- Left rear wheel of a toy that turns by reversing its axle. The axle must drive this wheel forward only, and a hook must stop it from rolling back.
- Datum: inner face on the axis, outward positive. Forward is anticlockwise seen from outside.
- Axle: 1.5 mm steel, turning inside the wheel in reverse.
- Spring pawl on the axle: at 3.0 to 3.8 mm, free tip radius 5.7 mm, may be pressed in by 0.5 mm. Its hub starts at 3.0 mm.
- Hook: 1.2 mm thick, at 0 to 1.2 mm, reaching in to radius 6.82 mm from above.
- Tyre: rubber ring, 13.1 mm inside, 16 mm outside, 2.2 mm wide.
- The gear case stands 0.2 mm inside the datum.
- Loads: 15 N upward from the floor; 6.3 mN m from the pawl; 13 N on the hook if dragged back under a hand.
- 200,000 a year.

Two ratchets and a wheel fit in one acetal moulding, which also slides well on steel. The 1.6 mm bore averages 15 / (1.5 × 2.55) = 4 MPa, with about 18 at its outer end.

The wheel is a cup. Inside its rim eight teeth stand 0.4 mm high, from radius 5.6 to 5.2 mm, so the pawl is never pressed in by more than 0.5 mm. Their steep faces take the drive, and long ramps let the pawl click over in reverse.

Twelve outer teeth, 2 mm wide, reach radius 7.5 mm. The hook meets 0.68 × 1.2 mm of tooth, so 13 N presses with 16 MPa. These teeth also form the inner wall of the tyre's groove, and a 0.2 mm bead keeps the tyre on at the outside.

The hub is 2.85 mm long, which leaves 0.15 mm to the pawl. With the case only 0.2 mm away, the gate mark is sunk in a 0.5 mm dimple.

The model, in FreeCAD:

```python
"""Ratchet wheel. Runs free on the axle. The pawl drives it forward by its inner teeth; the backstop catches its outer ones"""

import math
import FreeCAD as App
import Part
from FreeCAD import Vector

DRAFT = 0.7
AXLE_D = 1.5
RUN = 0.1
WHEEL_X, WHEEL_WIDTH, RIM_D, FLANGE, BEAD, WEB, HUB_D, ROOT_R = 11.4, 4.7, 13.6, 2, 0.2, 1.2, 3.8, 0.4
TYRE_WIDTH = 2.2
RATCHET_TEETH = 8
RATCHET_TIP = 5.2
RATCHET_ROOT = 5.6
PAWL_X = 14.4
FREE_HUB = PAWL_X - WHEEL_X - 0.15
BACKSTOP_TEETH = 12
BACKSTOP_TIP = 7.5
DIMPLE_D, DIMPLE_DEPTH = 1.1, 0.5  # sinks the gate mark under a face that runs close to another
WHEEL_DIMPLE_X = HUB_D / 2


def post(x, y, d, z0, z1, draft=DRAFT):
    """An upright boss or hole with its diameter at z0, which narrows toward z1."""
    base, way, high = Vector(x, y, z0), Vector(0, 0, z1 - z0), abs(z1 - z0)
    if draft:
        return Part.makeCone(d / 2, d / 2 - high * math.tan(math.radians(draft)), high, base, way)
    return Part.makeCylinder(d / 2, high, base, way)


def bore(d, z0, z1, lead=0.15):
    """A hole along z with a lead-in at z0."""
    step = math.copysign(lead, z1 - z0)
    section = Part.makePolygon([Vector(0, 0, z0), Vector(d / 2 + lead, 0, z0), Vector(d / 2, 0, z0 + step),
                                Vector(d / 2, 0, z1), Vector(0, 0, z1), Vector(0, 0, z0)])
    return Part.Face(section).revolve(Vector(0, 0, 0), Vector(0, 0, 1), 360)


def dimple(x, y, z, way=-1):
    """The pocket round a gate, sunk into a face at z: downward, or with way = 1 upward."""
    return post(x, y, DIMPLE_D, z, z + way * DIMPLE_DEPTH, 10)


def wheel_blank(hub_length, hole, cap=0):
    """Hub, web and rim; a bead keeps the tyre on."""
    rim, seat, hub = RIM_D / 2, FLANGE + TYRE_WIDTH, HUB_D / 2
    bend = ROOT_R * math.sqrt(0.5)
    root_z = WEB + ROOT_R
    outer = Part.makePolygon([Vector(0, 0, hub_length), Vector(0, 0, 0), Vector(rim, 0, 0), Vector(rim, 0, seat),
                              Vector(rim + BEAD, 0, seat + 0.15), Vector(rim + BEAD, 0, seat + 0.3),
                              Vector(rim - 0.1, 0, WHEEL_WIDTH), Vector(RATCHET_ROOT, 0, WHEEL_WIDTH),
                              Vector(RATCHET_ROOT, 0, root_z)])
    rim_root = Part.Arc(Vector(RATCHET_ROOT, 0, root_z),
                        Vector(RATCHET_ROOT - ROOT_R + bend, 0, root_z - bend),
                        Vector(RATCHET_ROOT - ROOT_R, 0, WEB)).toShape()
    web = Part.LineSegment(Vector(RATCHET_ROOT - ROOT_R, 0, WEB), Vector(hub + ROOT_R, 0, WEB)).toShape()
    hub_root = Part.Arc(Vector(hub + ROOT_R, 0, WEB),
                        Vector(hub + ROOT_R - bend, 0, root_z - bend),
                        Vector(hub, 0, root_z)).toShape()
    inner = Part.makePolygon([Vector(hub, 0, root_z), Vector(hub, 0, hub_length), Vector(0, 0, hub_length)])
    section = Part.Wire(outer.Edges + [rim_root, web, hub_root] + inner.Edges)
    blank = Part.Face(section).revolve(Vector(0, 0, 0), Vector(0, 0, 1), 360)
    blank = blank.cut(bore(hole, 0, hub_length - cap, 0.3))
    return blank.cut(dimple(WHEEL_DIMPLE_X, 0, 0, 1))


def polar(r, degrees):
    return r * math.cos(math.radians(degrees)), r * math.sin(math.radians(degrees))


def teeth(points, count, z, height):
    """A ring of equal teeth that stand on z."""
    corners = [Vector(x, y, z) for x, y in points]
    tooth = Part.Face(Part.makePolygon(corners + corners[:1])).extrude(Vector(0, 0, height))
    return [tooth.rotated(Vector(0, 0, 0), Vector(0, 0, 1), i * 360 / count) for i in range(count)]


wheel = wheel_blank(FREE_HUB, AXLE_D + RUN)
ratchet = [(RATCHET_TIP, 0), polar(RATCHET_TIP, 4), polar((RATCHET_TIP + RATCHET_ROOT) / 2, 20), polar(RATCHET_ROOT + 0.1, 38),
           polar(RATCHET_ROOT + 0.5, 19), (RATCHET_ROOT + 0.2, 0)]
wheel = wheel.multiFuse(teeth(ratchet, RATCHET_TEETH, WEB, WHEEL_WIDTH - WEB)).removeSplitter()
backstop = [(RIM_D / 2 - 0.3, 0), (BACKSTOP_TIP, 0), polar(BACKSTOP_TIP, 3), polar(RIM_D / 2 - 0.02, 23)]
wheel = wheel.multiFuse(teeth(backstop, BACKSTOP_TEETH, 0, FLANGE)).removeSplitter()

result = wheel
Part.show(result)
```
